Lower housing of a floor-standing cat toy; it carries everything. Datum: ground, centre; front is −Y, azimuths from the front. All in mm.
- Upper shell: seam at Z43, Ø132 outside, Ø128.4 inside. Posts Ø5.4 end at Z45.5, radius 56, ±36° and ±144°; screws from below. Its floor, Ø125.4, underside Z39.5, lies on the columns' webs.
- A whirling felt strip comes out each side, Z24 to 34.5, 39° to 141°.
- Deck Ø121.6, underside Z22.4; screw seats Z17, radius 52, ±57.5° and ±122.5°.
- Gearbox screws (16, 7), (−20, −35.5), Z13.5. Circuit board screws (29, 8), (49, −16), Z12; its on/off knob, at (48.5, −4), is worked from below.
- Two AA cells along X, axes Y21.9 and Y36.9, Z12.9, loaded from below; contact plates at X±28.25.
- Door 56 × 32, screw at (0, 50.7), in an M2.5 nut that sits at Z11.6.
- Front button Ø19.2, Z21, pushed with 100 N. The push lands on the button's own board, 30 × 16 × 1.6, upright, its rear face at Y−49.9.
- Rubber pads Ø12.8, radius 49, every 120° from the front.
- 60,000 a year.

So many neighbours at fixed places ask for one moulding that locates them all, and 60,000 a year pays for its slides. I take ABS, for toughness and a good surface, with 1.8 mm walls.

The outside tapers from Ø132 at the seam to Ø120 at the bottom, which releases it from the cavity. A thin lip rises 2.5 mm above the seam and centres the upper shell with about 0.12 mm a side. Two slides form the felt's openings and a third the button hole; their outer lips are rounded R0.5, so that the felt doesn't fray.

Four columns, Ø8 at the top, rise to Z47. Each has a socket for a post and a screw well from below. Bosses carry deck, gearbox and circuit board, and webs tie the columns and deck bosses to the wall.

The cell bay opens downward. Windows in its end walls let the contacts through; their sides lean 3.5°, because the mould's steel shuts on steel there. The two slots for the door's tongues need such a lean too: steel meets steel there on a face 7 mm wide and 1.3 mm high, which would gall and then flash if it stood upright at Y13.2. So the front wall of the door's recess lies 0.1 mm further forward at each slot, at Y13.1 all the way up to Z5.6, and this face leans about 4°, back to Y13.2 at Z6.9. The pads sit 0.5 mm deep in three round feet.

The model, in CadQuery:

```python
"""Bowl."""

from math import atan, cos, pi, radians, sin, tan
import cadquery as cq

DRAFT = 0.6
SLOPE = tan(radians(DRAFT))
SHUT_OFF = 3.5  # the lean of a window's edges, where the mould's halves shut on each other


def around(azimuth, r):
    """A place in plan; azimuths count from the button, to the right."""
    return r * sin(radians(azimuth)), -r * cos(radians(azimuth))


PILOT_D, CLEAR_D, BOSS_D, WELL_D = 2.1, 2.9, 5.4, 5.4
SEAT_T, LEAD_IN = 1.5, 0.3
SEAM_R = 66
SEAM_Z = 43
WALL = 1.8
BOWL_R, BOWL_Z, BOWL_EDGE, FLOOR_Z = 60, 4, 4, 5.6
TAPER = (SEAM_R - BOWL_R) / (SEAM_Z - BOWL_Z)
NECK_Z, LIP_Z, LIP_R, LIP_T = 35, 45.5, 64.05, 1  # inner lip that centres the dome
TAB_AZIMUTHS, TAB_R, TAB_W, TAB_T, TAB_Z = (154, -154), 62.9, 4, 1.2, 50
SLOT_Z, SLOT_H, SLOT_L, EDGE_R = 29.25, 10.5, 99, 0.5  # the slots' rear ends mirror the front ones
POST_R, POST_Z, COLUMN_D, COLUMN_Z = 56, 45.5, 8, 47
COLUMN_AZIMUTHS = (36, 144, -144, -36)
COLUMNS = [around(a, POST_R) for a in COLUMN_AZIMUTHS]
POST_SEAT_Z, RIB_T = POST_Z - SEAT_T, 1
NOTCH_R, NOTCH_D, NOTCH_Z = 58.4, 3.4, 5.4
FEET = [around(a, 49) for a in (0, 120, 240)]
FOOT_D, FOOT_Z, FOOT_BLEND, HOLLOW_Z, PAD_D, PAD_T = 14.6, 1, 0.8, 2.9, 12.8, 1.5
DECK_R, DECK_Z, DECK_T = 60.8, 24, 1.6
DECK_AZIMUTHS, DECK_SCREW_R, DECK_SEAT_Z = (57.5, 122.5, -122.5, -57.5), 52, 18.5
DECK_SCREWS = [around(a, DECK_SCREW_R) for a in DECK_AZIMUTHS]
LEDGE_AZIMUTHS = (90, 180, -90)  # ribs under the deck's edge
ROOF_Z = 39.5
BUTTON_D = 19.2
BUTTON_Z = 21
BUTTON_GAP = 0.2
PCB_T = 1.6
KEY_BOARD = (30, 16)
KEY_BOARD_Y = -49.9
BACKING_GAP = 0.15
BACKING_X = 3
BACKING_L = 7.5
CELL_Z = 12.9
CELL_PITCH = 15
BAY_Y, BAY_L, BAY_W, BAY_Z, BAY_WALL, BAY_RIM = 29.4, 54, 30, 20.4, 1.2, 1.5
CELL_YS = (BAY_Y - CELL_PITCH / 2, BAY_Y + CELL_PITCH / 2)
DOOR_L = BAY_L + 2 * BAY_WALL
DOOR_W = BAY_W + 2 * BAY_WALL
DOOR_Z = 5.5
SILL_Z = 6.9
DOOR_FRONT = BAY_Y - DOOR_W / 2
DOOR_SCREW = (0, 50.7)
DOOR_CUP_Z = 7.5
TONGUE_XS = (-15, 15)
TONGUE_W = 6
TONGUE_LEAN = 0.1  # the recess's edge lies so far forward at the tongues' slots, where the mould's halves shut on each other
NAIL_NOTCH, NAIL_X, NAIL_Z = (8, 2.5), 12, 6.1
NUT_FLATS = 5
NUT_Z = 11.6
NUT_BOSS_D = 7.8
NUT_POCKET = 1.7
STRIP_T = 0.4
CONTACT_W = 10
CONTACT_X = DOOR_L / 2 + 0.05
PIP_SLOT = 5.9
BUTTRESS_L = 7
COIL_D = 5
COIL_FREE = 8.5
PLUS_ENDS = list(zip((1, -1), CELL_YS))
BOARD_AT = (39, -4)
BOARD_Z = 12
BOARD_HOLES = [(-10, 12), (10, -12)]
SLIDE_AT = (9.5, 0)
KNOB_W = 2
SLIDE_TRAVEL = 2
POCKET, POCKET_Z = (7, 10), 5.8
WIRE_D, WIRE_Z, CLIP_Y, CLIP_XS = 1, 10, -40, (16, -12)
MOTOR_Z = 13.5
MOUNTING_EARS = [((16, 7), 225), ((-20, -35.5), 90)]


def wall_r(z):
    return BOWL_R + (z - BOWL_Z) * TAPER


def on_board(spot):
    return BOARD_AT[0] + spot[0], BOARD_AT[1] + spot[1]


def cones(spots, root_r, tip_r, length, root, heading=1):
    """Cones that start at the height root and point up (1) or down (-1)."""
    return cq.Workplane().newObject(
        [
            cq.Solid.makeCone(root_r, tip_r, length, cq.Vector(x, y, root), cq.Vector(0, 0, heading))
            for x, y in spots
        ]
    )


def pillars(spots, d, root, tip):
    """Round bosses or wells with draft, d across at the tip."""
    length = abs(tip - root)
    return cones(spots, d / 2 + length * SLOPE, d / 2, length, root, tip - root)


def bores(spots, d, mouth, end, lead_in=0):
    """Holes formed by straight core pins, with a chamfer at the mouth."""
    pins = cq.Workplane().newObject(
        [
            cq.Solid.makeCylinder(d / 2, abs(end - mouth), cq.Vector(x, y, mouth), cq.Vector(0, 0, end - mouth))
            for x, y in spots
        ]
    )
    if lead_in:
        pins = pins.add(cones(spots, d / 2 + lead_in, d / 2, lead_in, mouth, end - mouth))
    return pins


def pilots(spots, mouth, end, d=PILOT_D):
    """Tapered holes for screws, d across a little way in, with a chamfer at the mouth."""
    length = abs(end - mouth)
    pins = pillars(spots, d - 2 * (length - 3) * SLOPE, mouth, end)
    return pins.add(cones(spots, d / 2 + LEAD_IN, d / 2 - LEAD_IN, 2 * LEAD_IN, mouth, end - mouth))


def blades(places, length, thickness, root, tip, draft=DRAFT):
    """Ribs or slots with draft, length by thickness at the tip; a place is a middle and a heading."""
    grow = 2 * abs(tip - root) * tan(radians(draft))
    ribs = cq.Workplane()
    for (x, y), heading in places:
        plane = cq.Plane((x, y, root), (cos(radians(heading)), sin(radians(heading)), 0), (0, 0, tip - root))
        rib = cq.Workplane(plane).rect(length + grow, thickness + grow).extrude(abs(tip - root), taper=draft)
        ribs = ribs.add(rib)
    return ribs


def radial(azimuths, r):
    return [(around(a, r), a - 90) for a in azimuths]


def plate(spot, length, width, r, bottom, top, draft=0):
    """A block with rounded corners, length by width at the bottom."""
    outline = cq.Sketch().rect(length, width).vertices().fillet(r)
    return cq.Workplane(origin=(*spot, bottom)).placeSketch(outline).extrude(top - bottom, taper=draft)


def post_sockets(spots):
    """The top of a column: it centres one of the dome's posts over the screw's hole."""
    return bores(spots, BOSS_D + 0.3, COLUMN_Z, POST_Z, LEAD_IN).add(bores(spots, CLEAR_D, POST_Z, POST_SEAT_Z))


def turned(r, z, edge_r, above):
    """A round body: a flat bottom, a rounded edge about the corner (r, z), the leaning wall and the points above."""
    lean = atan(TAPER)
    run = edge_r * tan((pi / 2 - lean) / 2)
    half = (
        cq.Workplane("YZ")
        .moveTo(0, z)
        .lineTo(r - run, z)
        .tangentArcPoint((run * (1 + sin(lean)), run * cos(lean)))
    )
    for point in above:
        half = half.lineTo(*point)
    return half.close().revolve(360, (0, 0, 0), (0, 1, 0))


def bowl_form(inset=0, top=SEAM_Z):
    return turned(BOWL_R - inset, BOWL_Z, BOWL_EDGE, [(wall_r(top) - inset, top), (0, top)])


def bowl_room():
    above = [(wall_r(NECK_Z) - WALL, NECK_Z), (LIP_R - LIP_T + 0.05, LIP_Z), (0, LIP_Z)]
    return turned(wall_r(FLOOR_Z) - WALL, FLOOR_Z, 1.5, above)


def door_outline(bottom, top, more=0):
    """The door's recess, or with more the rim around it."""
    slot_w = COLUMN_D + 0.6 + 2 * more
    slot = (
        cq.Workplane(origin=(0, DOOR_SCREW[1] - 4, bottom))
        .slot2D(8 + slot_w, slot_w, 90)
        .extrude(top - bottom)
    )
    return plate((0, BAY_Y), DOOR_L + 2 * more, DOOR_W + 2 * more, 1.5 + more, bottom, top).union(slot)


def nail_notch(bottom, top, more=0):
    """Behind the door's free edge, so that a fingernail can lift it."""
    spot = (NAIL_X, BAY_Y + DOOR_W / 2 + NAIL_NOTCH[1] / 2 - 0.1)
    return plate(spot, NAIL_NOTCH[0] + 2 * more, NAIL_NOTCH[1] + 2 * more, 0.5 + more, bottom, top)


def bowl_underside():
    """What opens downward: screw wells, cell bay, door recess and switch pocket."""
    below = BOWL_Z - 1
    tongue_slots = (
        cq.Workplane(origin=(0, DOOR_FRONT - TONGUE_LEAN, below))
        .pushPoints([(x, 0) for x in TONGUE_XS])
        .box(TONGUE_W + 1, BAY_WALL + 1, SILL_Z - below, centered=(True, False, False))
    )
    return (
        pillars(COLUMNS, WELL_D - 0.1, below, POST_SEAT_Z)
        .union(cones(COLUMNS, WELL_D / 2 + 1.3, WELL_D / 2, 3, below))
        # each well's mouth notches the bowl's edge
        .union(pillars([around(a, NOTCH_R) for a in COLUMN_AZIMUTHS], NOTCH_D, below, NOTCH_Z))
        .union(door_outline(below, DOOR_Z))
        .union(plate((0, BAY_Y), BAY_L, BAY_W, 0.8, DOOR_Z, BAY_Z, DRAFT))
        .cut(blades([((0, BAY_Y), 0)], BAY_L - 16, RIB_T, BAY_Z, CELL_Z + 3))  # keeps the cells apart
        .union(tongue_slots)
        .union(blades([((side * BAY_L / 2, y), 0) for side, y in PLUS_ENDS], BAY_WALL, PIP_SLOT - 0.2, DOOR_Z, SILL_Z))
        .union(pillars([DOOR_SCREW], COLUMN_D + 0.2, DOOR_Z, DOOR_CUP_Z))
        .union(pillars([DOOR_SCREW], CLEAR_D, DOOR_CUP_Z, NUT_Z))
        .union(nail_notch(below, NAIL_Z))
        .union(plate(on_board(SLIDE_AT), *POCKET, 2, below, POCKET_Z, 5))
    )


def foot_hollows():
    return pillars(FEET, FOOT_D - 3, FLOOR_Z + 0.01, HOLLOW_Z)


def board_backing():
    """Two stepped ribs that carry the button board and back it; they stand in the hollow of the front foot."""
    around_pad = (
        cq.Workplane(origin=(*FEET[0], BOWL_Z + 0.5))
        .rect(2 * FOOT_D, 2 * FOOT_D)
        .circle(PAD_D / 2)
        .extrude(-BOWL_Z)
    )
    carriers = [((s * BACKING_X, KEY_BOARD_Y), 90) for s in (1, -1)]
    backs = [((s * BACKING_X, KEY_BOARD_Y + BACKING_GAP + BACKING_L / 2), 90) for s in (1, -1)]
    return (
        blades(carriers, 2 * PCB_T + 1, RIB_T, HOLLOW_Z - 0.5, BUTTON_Z - KEY_BOARD[1] / 2)
        .union(blades(backs, BACKING_L, RIB_T + 0.2, HOLLOW_Z - 0.5, BUTTON_Z - 1))
        .cut(around_pad)
    )


def contact_windows():
    windows = cq.Workplane()
    for side, y in PLUS_ENDS:
        for end, length, width in ((side, BAY_WALL + 1, PIP_SLOT), (-side, COIL_FREE + 1, COIL_D + 0.6)):
            place = ((end * (CONTACT_X + 0.1 - length / 2), y), 0)
            windows = windows.add(blades([place], length, width, BAY_Z + 2, SILL_Z, draft=SHUT_OFF))
    return windows


def make_bowl():
    deck_under = DECK_Z - DECK_T
    mounts, board_screws = [spot for spot, _ in MOUNTING_EARS], [on_board(h) for h in BOARD_HOLES]
    root = BOWL_Z + 0.5
    ribs = (
        # columns that carry the dome, and the tabs that lead it on
        pillars(COLUMNS, COLUMN_D, root, COLUMN_Z)
        .union(blades(radial(TAB_AZIMUTHS, TAB_R), TAB_T, TAB_W, DECK_Z - 2, TAB_Z))
        # webs of columns and bosses, ledges for the deck and the button's key
        .union(blades(radial([0], BOWL_R - 0.5), 5, RIB_T, root, BUTTON_Z - BUTTON_D / 2 - 0.4))
        .union(blades(radial(COLUMN_AZIMUTHS, POST_R + 6), 6, RIB_T, root, ROOF_Z))
        .union(blades(radial(DECK_AZIMUTHS, DECK_SCREW_R + 6), 8, RIB_T, root, DECK_SEAT_Z - SEAT_T - 1))
        .union(blades(radial(LEDGE_AZIMUTHS, DECK_R), 5.4, RIB_T, root, deck_under))
        .intersect(bowl_form(WALL / 2, TAB_Z + 1))
    )
    bowl = (
        bowl_form()
        .union(pillars([(0, 0)], 2 * LIP_R, SEAM_Z, LIP_Z))
        .cut(bowl_room())
        .edges(">Z")
        .edges(cq.selectors.RadiusNthSelector(-1))
        .chamfer(LEAD_IN)
    )

    # tail slots and button hole, with rounded lips
    for side in (1, -1):
        plane = cq.Plane((side * SEAM_R, 0, SLOT_Z), (0, 1, 0), (-side, 0, 0))
        bowl = bowl.cut(cq.Workplane(plane).slot2D(SLOT_L + 0.4, SLOT_H + 0.1).extrude(SEAM_R / 2, taper=DRAFT))
    bowl = bowl.cut(
        cq.Workplane("XZ", origin=(0, -POST_R, BUTTON_Z)).circle(BUTTON_D / 2 + BUTTON_GAP).extrude(12)
    )
    skin = max(bowl.faces("%CONE").vals(), key=lambda f: f.Area())
    bowl = bowl.newObject([e for wire in skin.innerWires() for e in wire.Edges()]).fillet(EDGE_R)

    # feet
    bowl = (
        bowl.union(cones(FEET, FOOT_D / 2, FOOT_D / 2 + 0.2, BOWL_Z - FOOT_Z, FOOT_Z))
        .edges("%CIRCLE")
        .filter(lambda e: abs(e.Center().z - BOWL_Z) < 0.01 and e.radius() < FOOT_D)
        .fillet(FOOT_BLEND)
        .cut(bores(FEET, PAD_D + 0.2, FOOT_Z, PAD_T))
        .cut(foot_hollows())
    )

    bowl = bowl.union(ribs)

    # bosses for deck, gearbox and control board
    for spot in DECK_SCREWS:
        drop = BOWL_Z - PAD_T if spot[1] > 0 else 0  # the rear bosses stand in the hollows of the feet
        bowl = bowl.union(pillars([spot], BOSS_D, root - drop, DECK_SEAT_Z - SEAT_T))
        bowl = bowl.cut(pilots([spot], DECK_SEAT_Z - SEAT_T, FLOOR_Z - drop))
    bowl = (
        bowl.union(pillars(mounts, BOSS_D, root, MOTOR_Z))
        .union(pillars(board_screws, BOSS_D, root, BOARD_Z))
        .cut(pilots(mounts, MOTOR_Z, FLOOR_Z))
        .cut(pilots(board_screws, BOARD_Z, FLOOR_Z - 0.6))
    )

    # channels and ledges for the button board, forks for the leads
    key_y, key_x = KEY_BOARD_Y - PCB_T / 2, KEY_BOARD[0] / 2
    forks = [((x, CLIP_Y + s * (WIRE_D + 2.2) / 2), 90) for x in CLIP_XS for s in (1, -1)]
    bowl = (
        bowl.union(blades([((s * (key_x - 0.1), key_y), 0) for s in (1, -1)], 3, PCB_T + 2.6, root, BUTTON_Z + 3))
        .cut(blades([((s * (key_x - 2), key_y), 0) for s in (1, -1)], 4.1, PCB_T + 0.05, BUTTON_Z + 3, FLOOR_Z))
        .union(board_backing())
        .union(blades(forks, 2, RIB_T + 0.2, root, WIRE_Z + 4))
    )

    # cell bay, door boss and switch pocket
    tongue_room = (
        cq.Workplane(origin=(0, DOOR_FRONT - BAY_RIM - 1, FLOOR_Z))
        .pushPoints([(x, 0) for x in TONGUE_XS])
        .box(TONGUE_W + 1, BAY_RIM + 1, 2, centered=(True, False, False))
    )
    # the nut's pocket widens upward by 2 degrees a side
    nut_mouth = NUT_FLATS + 0.1 + 2 * NUT_POCKET * tan(radians(2))
    nut_pocket = (
        cq.Workplane(cq.Plane((*DOOR_SCREW, NUT_Z + NUT_POCKET), (1, 0, 0), (0, 0, -1)))
        .polygon(6, nut_mouth / cos(radians(30)))
        .extrude(NUT_POCKET, taper=2)
    )
    bowl = (
        bowl.union(door_outline(root, SILL_Z, BAY_RIM))
        .cut(tongue_room)
        .union(plate((0, BAY_Y), DOOR_L, DOOR_W, 2, SILL_Z, BAY_Z + BAY_WALL, DRAFT))
        .union(pillars([DOOR_SCREW], COLUMN_D + 2.8, SILL_Z, DOOR_CUP_Z + 1.3))
        .union(pillars([DOOR_SCREW], NUT_BOSS_D, DOOR_CUP_Z + 1.3, NUT_Z + NUT_POCKET))
        .cut(nut_pocket)
        .union(nail_notch(root, NAIL_Z + BAY_WALL, BAY_WALL))
        .union(plate(on_board(SLIDE_AT), POCKET[0] + 2.4, POCKET[1] + 2.4, 3, root, POCKET_Z + 1.3))
    )
    # guides at the plates' edges; the rear ones are also webs to the columns
    span = (CELL_PITCH + CONTACT_W) / 2 + 0.3
    rear = [((s * CONTACT_X, BAY_Y + span + 1.8), 0) for s in (1, -1)]
    front = [((s * CONTACT_X, BAY_Y - span - 0.6), 0) for s in (1, -1)]
    middle = [((CONTACT_X, BAY_Y + s * (CELL_PITCH - span - 0.6)), 0) for s in (1, -1)]
    knob_slot = cq.Workplane(origin=(*on_board(SLIDE_AT), POCKET_Z)).box(
        KNOB_W + 0.8, KNOB_W + SLIDE_TRAVEL + 0.8, 2, centered=(True, True, False)
    )
    bowl = (
        bowl.union(blades(rear, 2, 3.6, root, BAY_Z))
        .union(blades(front, 2, RIB_T + 0.2, root, CELL_Z))
        .union(blades(middle, 2, RIB_T + 0.2, root, CELL_Z))
        .cut(bowl_underside())
        .cut(knob_slot)
    )

    # a window for each dimple and spring, and a buttress behind its plate
    behind = CONTACT_X + STRIP_T + 0.2 + BUTTRESS_L / 2
    buttresses = [((s * behind, y), 0) for s in (1, -1) for y in CELL_YS]
    return (
        bowl.cut(contact_windows())
        .union(blades(buttresses, BUTTRESS_L, RIB_T + 0.2, root, CELL_Z + 4))
        .cut(post_sockets(COLUMNS))
    )


result = make_bowl()
```
